Design the piece that closes a toy robot's pelvis, guides the rocker that ties the legs together, and hangs the pelvis in the trunk. 100,000 a year.

Origin on the hip axis at the robot's middle; x sideways, y back, z up.
- Steel shaft, 5 mm, along the axis; steel rod, 4 mm, parallel at y 11. Both lie in pelvis saddles at x ±7.5 to ±9.9 that end at z 0. Both must be clamped.
- Four 5 mm pelvis bosses at x ±8.7, y ±6; tops at z 3.8 in front, 3.3 behind.
- Rocker: 6 mm vertical pivot from z 3.0 to 8.2, then a shoulder. Its beam, 10 mm deep at the middle, swings ±15.5° with its underside at z 8.5.
- Hip cranks begin at x ±11.6.
- Trunk pockets at x ±8, z 13: 5.5 wide, 1.66 high, from y ±13.9 to ±16.2. Each takes 35 N up or down.

Clamp, bearing and hanger meet here, and one ABS moulding can do all three, because everything rises or drops from a flat plate along the mould's opening.

The plate is 2 mm thick and 23 × 26.8 mm. Saddles under it stop 0.5 mm above the pelvis's own. The plate rests on the front bosses, and the rear screws, over bosses 0.5 mm lower, pull it down on to shaft and rod.

A 9.4 mm collar with a 6.15 mm bore guides the rocker. Four posts lean out to lugs 1.6 mm thick and about 5.4 wide. At 35 N, 1.7 mm from the root, a lug bends at 35 × 1.7 / 2.3 = 26 MPa, where ABS takes about 40.

That load also bends the posts: downward it spreads them, upward it draws them together and the lugs out of their pockets. So two ribs tie front to rear. They dip to z 7.9 under the swinging beam. The posts' edges lean 3.5° where the mould halves shut.

The model, in FreeCAD:

```python
"""Hip cap. Clamps the hip shaft and the link rod, bears the rocker's pivot, and hangs the pelvis in the trunk.
Here z is counted from the floor: the hip axis, the brief's z 0, lies at z 141.5."""

import math
import FreeCAD as App
import Part
from FreeCAD import Vector

SIDES = (1, -1)
CORE_DRAFT, SHUT_DRAFT = 0.6, 3.5  # bosses and cores; the edges of windows and posts, which the parting line climbs
BIG_CLEAR, BIG_BOSS = 2.5, 5.0  # thread-forming pan heads, legs and trunk
HIP = (0, 141.5)
LINK_ROD = (11, 141.5)
LINK_ROD_D = 4
HIP_SHAFT_D = 5
HIP_SADDLE, SADDLE_SLIT = (7.2, 10.2), 0.5  # the cap stands on the front bosses; the rear screws draw its saddles on to shaft and rod
HIP_CAP_Z, HIP_CAP_T, HIP_CAP_HALF = 145.3, 2, (11.5, 13.4)
HIP_CAP_SCREWS = [(s * sum(HIP_SADDLE) / 2, way * 6) for s in SIDES for way in SIDES]
LUG_X, LUG_Z, LUG_REACH = (5, 11), (153.7, 155.3), 16.5  # the pelvis hangs in the trunk by four lugs
CAP_RIB_X, CAP_RIB_DIP = (3.8, 6.2), 6.2  # two ribs keep those lugs in their pockets; they dip this far each way under the rocker's beam
FORK_PLAY = 0.15
ROCKER_PIVOT_D = 6
ROCKER_PIVOT_Z = (144.5, 149.7)


def tan(degrees):
    return math.tan(math.radians(degrees))


def mirrored(half):
    """A whole outline from its right half."""
    return half + [(-y, z) for y, z in reversed(half)]


def box(xs, ys, z, by=0.0):
    """A rectangular wire at height z, moved inward."""
    (x0, x1), (y0, y1) = sorted(xs), sorted(ys)
    x0, x1, y0, y1 = x0 + by, x1 - by, y0 + by, y1 - by
    return Part.makePolygon([Vector(x0, y0, z), Vector(x1, y0, z), Vector(x1, y1, z), Vector(x0, y1, z), Vector(x0, y0, z)])


def prism(xs, ys, start, end, draft, by=0.0):
    """A rectangle, true at start, drawn along z to end and narrowing by the draft."""
    return Part.makeLoft([box(xs, ys, start, by), box(xs, ys, end, by + abs(end - start) * tan(draft))], True, True)


def side_prism(outline, length):
    """An outline of (y, z) corners, drawn along x from the middle plane."""
    points = [Vector(0, y, z) for y, z in outline]
    return Part.Face(Part.makePolygon(points + points[:1])).extrude(Vector(length, 0, 0))


def cone(d, tip, root, draft=CORE_DRAFT):
    """A boss on the z axis: d across at its tip, growing by the draft toward its root."""
    length = abs(root - tip)
    return Part.makeCone(d / 2, d / 2 + length * tan(draft), length, Vector(0, 0, tip), Vector(0, 0, root - tip))


def saddle_bores():
    return [Part.makeCylinder(d / 2, 40, Vector(-20, *at), Vector(1, 0, 0)) for at, d in ((HIP, HIP_SHAFT_D), (LINK_ROD, LINK_ROD_D))]


(half_x, half_y), top, (low, high) = HIP_CAP_HALF, HIP_CAP_Z + HIP_CAP_T, ROCKER_PIVOT_Z
tip, lead_in, collar = LUG_REACH - 0.3, 0.4, ROCKER_PIVOT_D + 3.4
post = [(half_y - 2.3, top), (half_y, top), (half_y + 0.15, LUG_Z[0]), (tip - lead_in, LUG_Z[0]), (tip, LUG_Z[0] + lead_in), (tip - 0.02, LUG_Z[1] - lead_in), (tip - lead_in, LUG_Z[1]), (half_y - 2, LUG_Z[1])]
rib = mirrored([(half_y - 0.45, top), (half_y - 0.6, LUG_Z[1] - 0.3), (half_y - 2.4, LUG_Z[1] - 0.3), (CAP_RIB_DIP, high - 0.3)])
clear = HIP_CAP_SCREWS[0][1] - BIG_BOSS / 2 - 0.15, HIP_CAP_SCREWS[0][1] + BIG_BOSS / 2 + 0.15  # the pelvis's bosses stand between these

cap = Part.makeBox(2 * half_x, 2 * half_y, HIP_CAP_T, Vector(-half_x, -half_y, HIP_CAP_Z))
for x, y in HIP_CAP_SCREWS:
    cap = cap.cut(Part.makeCylinder(BIG_CLEAR / 2, HIP_CAP_T + 2, Vector(x, y, HIP_CAP_Z - 1)))
for side in SIDES:
    for ys in ((-clear[0], clear[0]), (clear[1], half_y)):
        cap = cap.fuse(prism([side * x for x in HIP_SADDLE], ys, HIP_CAP_Z, HIP[1] + SADDLE_SLIT, CORE_DRAFT))
    for way in SIDES:  # a post leans out to each lug
        flanks = prism([side * x for x in LUG_X], (-20, 20), top, LUG_Z[1] + 1, SHUT_DRAFT, -0.1)
        cap = cap.fuse(side_prism([(way * y, z) for y, z in post], side * 16).common(flanks))
    flanks = prism([side * x for x in CAP_RIB_X], (-20, 20), top, LUG_Z[1], CORE_DRAFT)
    cap = cap.fuse(side_prism(rib, side * 16).common(flanks))
for way in SIDES:  # a web ties each pair of posts, and a rib stays the collar
    cap = cap.fuse(prism((-LUG_X[0] - 1, LUG_X[0] + 1), (way * (half_y - 2), way * (half_y - 0.3)), top, LUG_Z[0] - 1.6, CORE_DRAFT))
    cap = cap.fuse(prism((-1, 1), (way * 4, way * (half_y - 1)), top, high - 0.3, CORE_DRAFT))
for end in (low, high):
    cap = cap.fuse(cone(collar, end, HIP_CAP_Z + 1))
cap = cap.removeSplitter()
cap = cap.cut(Part.makeCylinder((ROCKER_PIVOT_D + FORK_PLAY) / 2, high - low + 2, Vector(0, 0, low - 1)))
for bore in saddle_bores():
    cap = cap.cut(bore)

result = cap.removeSplitter()
Part.show(result)
```
